- The foot of a desk toy stands on this part, one under each of two feet, 30 apart between centres: 60,000 a year.
- Datum: on the desk, under the foot's middle; y rearward, z up, mm.
- It sits under a flat sole plate at z 1.0 and must hide two Ø4.6 screw wells at x ±6.3, y 5.
- A rim surrounds it, with its lower edge at z 0.5. Inside, the rim is 24 wide and runs from y -16 to 11, with R2.5 front corners.
- The toy weighs 1.23 N. Its centre of mass is 55 above the desk at y -0.5.
- A finger pushes it forward with 0.23 N, 38 to one side of the toy's middle, which tips it with 10 N mm. It must neither slide nor tip, and must stand on a 10° slope.
- Polished desks, indoors.

The toy tips over the front edge of this pad, so length matters more than width. The pad runs from y -15.75 to 10.75, within 0.25 mm of the rim at both ends. Forward, the weight then holds with 1.226 × 15.25 = 18.7 N mm against the finger's 10. Backward it stands to atan(11.25 / 55) = 11.6°.

The push lies to one side, so the toy would turn before it slides. Friction must hold the push as well as its moment, so the toy turns not about its middle but about a point near the middle of the far foot, 15 mm to the other side. The rubber of both feet is on average 20 mm from there, so holding it takes a friction coefficient of at least 0.23 × (38 + 15) / (1.23 × 20) = 0.50. Rubber should give that on a clean desk; to be tested. A 10° slope takes 0.18.

The pad is 21.2 mm wide with R1.2 corners. That keeps its front corners 0.25 mm clear of the rim's R2.5 and still covers both screw wells. At 1 mm thick it stands 0.5 mm proud of the rim.

A flat piece like this is die cut from self-adhesive EPDM sheet.

CAD program (build123d, mm):

```python
"""Sole pad. It reaches the leg's rim at toe and heel, since its front edge is what the robot tips over."""

from build123d import *

CUT_FIT = 0.25  # a side, round die-cut pieces
FOOT_W = 26
TOE_Y = -17
HEEL_Y = 12
LEG_RIM = 1.0
PAD_T = 1.0
SOLE_Y = (TOE_Y + HEEL_Y) / 2
PAD_INSET, PAD_END_INSET, PAD_R = 2.4, LEG_RIM + CUT_FIT, 1.2
UP = (0, 0, 1)


def oblong(plane, w, h, centre=(0, 0), r=0):
    with BuildSketch(plane) as sketch:
        with Locations(centre):
            RectangleRounded(w, h, r) if r else Rectangle(w, h)
    return sketch.sketch


with BuildPart() as pad:
    extrude(oblong(Plane.XY, FOOT_W - 2 * PAD_INSET, HEEL_Y - TOE_Y - 2 * PAD_END_INSET, (0, SOLE_Y), PAD_R), PAD_T, UP)

result = pad.part
```
